Two sprung contact clips in a bicycle battery need a home behind the cap's outer panel. Take the panel's inner face as datum, with the housing on the battery's side of it. The clips are centred 18 mm apart; each is 7 mm wide, 15 mm tall and about 17.7 mm long, open toward the panel, with a 4 mm silicone lead soldered to its base. Blades slide in through the panel, reach 10.4 mm behind it and drag on the clips at every docking. Two 2.9 x 9.5 mm screws come through the 2.5 mm panel, 20 mm either side of the middle. A 1.5 mm foam gasket, 52 x 25 mm, lies between and is to be squeezed to 1 mm. The clips carry 20 A at up to 42 V, and spray can enter through the panel. 30,000 a year.

The housing has to keep the poles apart, stop the clips from moving and set the foam's squeeze. It is a single PC-ABS V0 moulding, parted at its mouth with a straight pull.

Each clip has its own pocket, 7.4 x 15.6 mm and 17.2 mm deep, with 1.6 mm walls. With the 1 mm gap to the panel that leaves the clip about half a millimetre of play lengthwise, so the panel shuts it in and no fastener is needed. The lead leaves through a 3.5 mm hole, which grips its soft 4 mm jacket.

A 2 mm flange, 52 x 25 mm, presses the foam. Round each screw hole a 5.5 mm stop stands 1 mm proud and lands on the panel, so the squeeze does not depend on how hard the screws are driven. The holes are blind and 8 mm deep, for the 7 mm of screw that enters, so no water passes along them.

The model, in CadQuery:

```python
"""Socket housing. Two stops round blind screw holes land on the cap, and set the gasket's squeeze.

x runs out toward the panel from the flange's face; the panel's inner face lies at x = 1.
"""

from math import radians, tan
import cadquery as cq

DRAFT = 0.6
SLOPE = tan(radians(DRAFT))
PILOT = 2.4
BOSS = 6
POLE_Y = 9
SOCKET_SCREW_Y = 20
CLIP_W = 7
CLIP_H = 15
POCKET_L = 17.2
HOUSING_WALL = 1.6
LEAD_GRIP = 3.5
SOCKET_FLANGE = (52, 25)
SOCKET_GAP = 1
STOP_D = 5.5


def post(d, start, end, y=0, z=0):
    """A boss or a cored hole along x: d across at start, and wider by the draft toward end."""
    length = abs(end - start)
    return cq.Solid.makeCone(
        d / 2, d / 2 + length * SLOPE, length, cq.Vector(start, y, z), cq.Vector(end - start, 0, 0)
    )


def drafted(width, height, start, end, y=0):
    """An oblong section that stands at start and widens by the draft toward end."""
    growth = 2 * abs(end - start) * SLOPE
    return (
        cq.Workplane("YZ", origin=(start, y, 0))
        .rect(width, height)
        .workplane(offset=end - start)
        .rect(width + growth, height + growth)
        .loft(ruled=True)
    )


back = -POCKET_L - HOUSING_WALL

housing = cq.Workplane("YZ").slot2D(*SOCKET_FLANGE).extrude(-2)
for side in (1, -1):
    housing = (
        housing
        .union(drafted(CLIP_W + 0.4 + 2 * HOUSING_WALL, CLIP_H + 0.6 + 2 * HOUSING_WALL, back, 0, side * POLE_Y))
        .union(post(BOSS, -9, 0, side * SOCKET_SCREW_Y))
        .union(post(STOP_D, SOCKET_GAP, 0, side * SOCKET_SCREW_Y))
    )
for side in (1, -1):
    housing = (
        housing
        .cut(drafted(CLIP_W + 0.4, CLIP_H + 0.6, -POCKET_L, 0, side * POLE_Y))
        .cut(post(PILOT - 0.1, -7, SOCKET_GAP, side * SOCKET_SCREW_Y))
        .cut(post(LEAD_GRIP, back, -POCKET_L, side * POLE_Y))
    )

result = housing
```
